A track unit's side plates pivot on the drive hub through ball bearings. I need the housing that holds one bearing in one plate.

Distances run outward from the track's middle plane:
- plate: 5 mm aluminium, from 50 to 55 mm, with a 63.2 mm hole and three 5.5 mm holes on an 80 mm circle;
- sealed stainless bearing with C3 clearance: 35 x 55 x 10 mm, from 47.8 to 57.8 mm; its inner ring is tight on the hub and turns, its outer ring stands still;
- on the vehicle's outer side, a 58 mm cap turns with the hub, from 63 mm outward;
- on the side towards the vehicle, a fixed stop comes within 52 mm of the axis.

The housing goes in from outside and must keep the bearing from moving outward. Radial load is up to 745 N. Slush and grit, -30 to 40 °C. 800 a year.

The housing is a flanged ring, turned from a slice of 6061 bar; the three screw holes are then drilled in a jig. Aluminium matches the plate, so they shrink together.

The 63 mm spigot centres in the plate's hole and carries the load, so the M5 screws only clamp. The flange is 92 mm in diameter and 6 mm thick. It covers the screw circle and stays 6 mm clear of the stop.

The seat is 55.02 mm, 11 mm deep. The outer ring stands still, so it may slide in by hand. At -30 °C the aluminium closes about 0.037 mm on the stainless ring. The 0.02 mm of play takes up just over half of that, and the bearing's C3 clearance takes the rest.

A 3 mm lip with a 49 mm bore stops the bearing outward, with 0.2 mm of float. The flange ends at 61 mm, so on the outer side the hub's cap turns 2 mm in front of the lip and covers the opening against snow. On the other side the bearing relies on its own seals.

The model, in build123d:

```python
"""Bearing cup."""

import math
from build123d import *

HANGS = (Align.CENTER, Align.CENTER, Align.MAX)
CLEAR = {3: 3.2, 4: 4.5, 5: 5.5, 6: 6.6, 8: 9, 16: 17}
BEARING = {6001: (12, 28, 8), 6002: (15, 32, 9), 6004: (20, 42, 12), 6906: (30, 47, 9), 6907: (35, 55, 10)}
EDGE = 0.5
SEAT_PLAY = 0.02  # G7 seat in aluminium for an outer ring that stands still: it slides in by hand, and the cold pinches it only slightly
BOGIE_HALF = 50
BOGIE_T = 5
CUP_D, CUP_FROM, CUP_SEAT, CUP_FLANGE_D, CUP_FLANGE_T, CUP_LIP_D, CUP_PCD = 63, 47, 58, 92, 6, 49, 80


def polar(r, angle, centre=(0, 0)):
    return centre[0] + r * math.cos(math.radians(angle)), centre[1] + r * math.sin(math.radians(angle))


def circle_of(pcd, count, start=0, centre=(0, 0)):
    return [polar(pcd / 2, start + 360 * k / count, centre) for k in range(count)]


def drill(d, depth):
    """A hole down from each current location."""
    Cylinder(d / 2, depth, align=HANGS, mode=Mode.SUBTRACT)


def stepped(start, *steps, bore=False, edge=EDGE):
    """The (r, z) outline of a shaft or bore from its (diameter, end) steps, with every standing edge chamfered."""
    inward, points = edge if bore else -edge, []
    for k, (d, end) in enumerate(steps):
        stands = [not 0 <= n < len(steps) or (steps[n][0] - d) * inward > 0 for n in (k - 1, k + 1)]
        room = [not 0 <= n < len(steps) or abs(steps[n][0] - d) > 2 * edge for n in (k - 1, k + 1)]
        points += [(d / 2 + inward, start), (d / 2, start + edge)] if edge and stands[0] and room[0] else [(d / 2, start)]
        points += [(d / 2, end - edge), (d / 2 + inward, end)] if edge and stands[1] and room[1] else [(d / 2, end)]
        start = end
    return points


def half_section(outside, inside=None):
    """The face that is revolved about z."""
    inside = inside or [(0, outside[0][1]), (0, outside[-1][1])]
    return Face(Wire.make_polygon([(r, 0, z) for r, z in outside + inside[::-1]]))


CUP_SCREWS, CUP_FACE = circle_of(CUP_PCD, 3, 90), BOGIE_HALF + BOGIE_T
BEARING_CUP = stepped(CUP_FROM, (CUP_D, CUP_FACE), (CUP_FLANGE_D, CUP_FACE + CUP_FLANGE_T)), stepped(CUP_FROM, (BEARING[6907][1] + SEAT_PLAY, CUP_SEAT), (CUP_LIP_D, CUP_FACE + CUP_FLANGE_T), bore=True)

with BuildPart() as cup:
    revolve(half_section(*BEARING_CUP), Axis.Z)
    with Locations(*[(x, y, CUP_FACE + CUP_FLANGE_T) for x, y in CUP_SCREWS]):
        drill(CLEAR[5], CUP_FLANGE_T)

result = cup.part
```
